People in front of a driverless truck should be able to read its status display. The display measures 50 x 62 x 8 mm, weighs 40 g and belongs on the middle line, 1,146 mm above the floor, tilted back about 13°. Design its housing on the front of the plastic top cover. The cover's front is doubly curved (796 mm radius across, 2,996 in height) and turns through a 30 mm radius into a dome of 2,100 mm radius. At the front this cover ends 1,116 mm above the floor. The removable front cover laps it and leaves a notch for the housing, 96 mm wide at its foot, 1,081 mm above the floor, 159 at 1,140 and 178 at 1,178. A 5 mm lead comes through a 14 mm hole in the cover behind the display. On top, 220 mm ahead of the sensor pole's axis, the housing must run into a ridge about 180 mm wide and 35 high. 120 a year, indoors.

The housing has to sit on a curved front and a dome at once and end in a given ridge. I loft it through seven rounded sections, from 86 mm wide at the bottom to 184 near the top, and cut its back with the cover's own surface, 0.1 mm off for adhesive. At 120 a year that is a shape for sintered PA12, painted.

The display lies in a pocket with 0.3 mm of play all round. Its face is 8 mm below the surface, which guards it from knocks and shades it. The recess around it flares outward at 25°, so it can be read from the side.

Behind the pocket a 3 mm floor remains, with a 14 mm hole in line with the cover's for the lead. Around the pocket the pod is solid, 11 mm deep. Elsewhere it is hollow, which saves powder and keeps it light on its bond. Its front and top walls are 3.4 to 5 mm thick, and its flanks nearly 3 mm at the foot and 3.3 mm beside the display. For the roof's sake the hollow's three upper sections lie 3.5 mm lower than the outer ones, but its four lowest are level with them. As the pod widens upward, lowering these too would leave only about 1 mm near the foot, where the flanks hang free below the cover, and 2 mm beside the display. A knock could crack them there.

CAD program (CadQuery, mm):

```python
"""Pod.

It is drawn where it stands: z up from the floor, y toward the rear, the sensor pole's axis at y = 500.
The result is then moved: its origin is the middle of the pocket's floor, its y points up and its z forward, 23 degrees above level.
"""

import math
import cadquery as cq


def cos(degrees):
    return math.cos(math.radians(degrees))


def sin(degrees):
    return math.sin(math.radians(degrees))


def tan(degrees):
    return math.tan(math.radians(degrees))


HALF = 400
WALL = 3
BOND = 0.1
FACE_R, LEAN_R, FACE_Y, FACE_Z = 800, 3000, 160, 560
DOME_R = 2100
DOME_Y = 640
DOME_Z = 1248
TAIL = 842
TAIL_LEAN = 9
POD_ROWS = [(1085, 43, 182, 575, 10), (1115, 63, 189, 575, 12), (1146, 78, 196, 575, 15), (1178, 87, 203, 574, 19),
            (1210, 92, 214, 571, 25), (1238, 84, 240, 564, 36), (1254, 62, 284, 552, 46)]  # z, half width, front, back, corner
POD_BACK, DISPLAY, DISPLAY_Z, DISPLAY_WAY = 280, (50, 62, 8), 1146, 14
BACK_TOP = 1150


def both(half):
    """A symmetric outline from its right half."""
    return [*half, *((-x, y) for x, y in reversed(half))]


def face_body(rise):
    """The front's double curve, so far outside the front cover."""
    r, y = FACE_R + rise, FACE_R - LEAN_R
    plane = cq.Plane(origin=(0, FACE_Y + LEAN_R, FACE_Z), xDir=(1, 0, 0), normal=(0, 0, 1)).rotated((12, 0, 0))
    body = (
        cq.Workplane(plane)
        .moveTo(r * cos(232), y + r * sin(232))
        .threePointArc((0, y - r), (r * cos(308), y + r * sin(308)))
        .lineTo(450, y)
        .lineTo(-450, y)
        .close()
        .revolve(32, (0, 0, 0), (-1, 0, 0))
    )
    return cq.Workplane(obj=body.val().transformGeometry(cq.Matrix()))


def tail_y(z, inset):
    return TAIL - (z - BACK_TOP) * tan(TAIL_LEAN) - inset / cos(TAIL_LEAN)


def top_body(inset):
    heights = (1020, 1270)
    side = [*((tail_y(z, inset), z) for z in heights), *((100, z) for z in heights[::-1])]
    front = both([(HALF - 2 - inset - (z - BACK_TOP) * tan(3), z) for z in heights])
    dome = (
        cq.Workplane("XY")
        .sphere(DOME_R - inset)
        .rotate((0, 0, 0), (1, 0, 0), 90)
        .translate((0, DOME_Y, DOME_Z - DOME_R))
    )
    return (
        cq.Workplane("YZ", origin=(-500, 0, 0)).polyline(side).close().extrude(1000)
        .intersect(cq.Workplane("XZ", origin=(0, 900, 0)).polyline(front).close().extrude(900))
        .intersect(face_body(-WALL - 1 - inset))
        .edges().filter(lambda e: e.BoundingBox().zlen > 200).fillet(42 - inset)
        .intersect(dome)
        .faces("%SPHERE").edges().fillet(30 - inset)
    )


POD_LEAN = (POD_ROWS[2][2] - POD_ROWS[0][2]) / (POD_ROWS[2][0] - POD_ROWS[0][0])
DISPLAY_SEAT = cq.Workplane(cq.Plane(
    origin=(0, POD_ROWS[0][2] + (DISPLAY_Z - POD_ROWS[0][0]) * POD_LEAN, DISPLAY_Z),
    xDir=(1, 0, 0),
    normal=(0, -1, POD_LEAN),
)).workplane(offset=-16).plane
POD_SEAT, DISPLAY_RECESS = DISPLAY_SEAT.rotated((-10, 0, 0)), both([(28, -42), (48, 0), (52, 42)])
SEAT_CORNERS = cq.selectors.ParallelDirSelector(DISPLAY_SEAT.zDir)


def pod_body(rows, inset):
    """Only the sections above the fourth are lowered by the inset: below, the pod widens upward, and its flanks would become thin."""
    sections = []
    for k, (z, half, front, back, radius) in enumerate(rows):
        section = cq.Face.makePlane(
            back - front - 2 * inset,
            2 * (half - inset),
            (0, (front + back) / 2, z - inset * (k > 3)),
            (0, 0, 1),
        )
        sections.append(section.fillet2D(radius - inset, section.Vertices()).outerWire())
    return cq.Workplane(obj=cq.Solid.makeLoft(sections))


def spine():
    """The ridge that runs over the top cover from the display to the pole."""
    display_wall = (
        cq.Workplane(DISPLAY_SEAT)
        .workplane(offset=-3)
        .polyline(DISPLAY_RECESS)
        .close()
        .offset2D(5, "intersection")
        .extrude(40)
        .edges(SEAT_CORNERS)
        .fillet(10 + 5)
    )
    hollow = (
        pod_body(POD_ROWS, 3.5)
        .intersect(cq.Workplane("XY", origin=(0, 400, POD_ROWS[0][0] + 4)).rect(400, 800).extrude(300))
        .cut(display_wall)
    )
    return pod_body(POD_ROWS, 0).cut(hollow).cut(top_body(-BOND))


recess = (
    cq.Workplane(DISPLAY_SEAT)
    .workplane(offset=DISPLAY[2])
    .placeSketch(cq.Sketch().polygon([*DISPLAY_RECESS, DISPLAY_RECESS[0]]).vertices().fillet(10))
    .extrude(12, taper=-25)
)
pocket = (
    cq.Workplane(DISPLAY_SEAT)
    .rect(DISPLAY[0] + 0.6, DISPLAY[1] + 0.6)
    .extrude(DISPLAY[2] + 1)
    .edges(SEAT_CORNERS)
    .fillet(4)
)
way = cq.Workplane(DISPLAY_SEAT).workplane(offset=1).circle(DISPLAY_WAY / 2).extrude(-21)

pod = (
    spine()
    .intersect(cq.Workplane("XZ", origin=(0, POD_BACK, 1000)).rect(400, 800).extrude(300))
    .cut(recess)
    .cut(pocket)
    .cut(way)
)

result = cq.Workplane(obj=pod.val().moved(cq.Location(POD_SEAT).inverse))
```
